Each cargo compartment of our hotel robot is lit through its rear wall. Three 16 mm holes lie in a level row, 20 mm apart. Please design what closes them from behind and spreads the light, so that the guest sees no bare LEDs and a spilt drink can't reach the electronics.

Measured from the middle hole's centre: a light board, 70 wide, 34 high and 1.6 thick, has to be held behind the wall with its LEDs facing the holes and in line with them. Its middle is then 10 mm below the row, and it has two 3.2 mm holes, 25 mm to each side and 22 below the row. Its face may be up to 15 mm from the wall. The board weighs only a few grams and gives off little heat.

There are two compartments to a robot, which makes 4,000 pieces a year.

One moulding can close the holes, spread the light and hold the board. Opal polycarbonate does the spreading and takes screws well.

The plate is 2 mm thick and 78 x 43 mm. The holes reach 28 mm to each side, so there are 11 mm of flat plate beyond them at the ends and 5 above, enough for a closed line of glue to the wall. That keeps drinks out. Below, the plate reaches 30 mm down to carry the board's fixings.

Two bosses, 8 mm high, stand on its back at the board's holes. They put the LEDs' board 10 mm from the wall, so that each spot of light widens before it meets the opal plate. They are cored for 2.9 mm thread-forming screws, which press their own thread into the plastic, so no inserts are needed.

CAD program (FreeCAD, mm):

```python
"""Lamp lens. The origin is the middle of the light board's back, 10 below the row of holes and 11.6 behind the wall; y points up, z to the wall."""

import math
import FreeCAD as App
import Part
from FreeCAD import Vector

DRAFT = 1.2  # degrees, on the bosses and their bores
BOARD_T = 1.6
LIGHT_HOLES = 50
LIGHT_HOLE_Y = -12
SIDES = (-1, 1)


def tan(degrees):
    return math.tan(math.radians(degrees))


def panel(x0, x1, y0, y1, z0, z1, radius):
    box = Part.makeBox(x1 - x0, y1 - y0, z1 - z0, Vector(x0, y0, z0))
    corners = [e for e in box.Edges if e.BoundBox.ZLength > (z1 - z0) / 2]
    return box.makeFillet(radius, corners)


def bosses(body, places, height, screw):
    """Cored bosses for thread-forming screws. Each place is a boss's top; its root lies 1 inside the wall."""
    cones = [Part.makeCone(screw, screw + (height + 1) * tan(DRAFT), height + 1, place) for place in places]
    bores = [
        Part.makeCone(0.4 * screw, 0.4 * screw - (height + 0.5) * tan(DRAFT), height + 0.5, place)
        for place in places
    ]
    return body.multiFuse(cones).removeSplitter().cut(bores)


LIGHT_SCREWS = [Vector(side * LIGHT_HOLES / 2, LIGHT_HOLE_Y, 0) for side in SIDES]  # on a light board's back
LENS_H = 10


def make_lamp_lens():  # drawn in its light board's frame
    lens = panel(-39, 39, -20, 23, BOARD_T + LENS_H - 2, BOARD_T + LENS_H, 4)
    return bosses(lens, [at + Vector(0, 0, BOARD_T) for at in LIGHT_SCREWS], LENS_H - 2, 2.9)


result = make_lamp_lens()
Part.show(result)
```
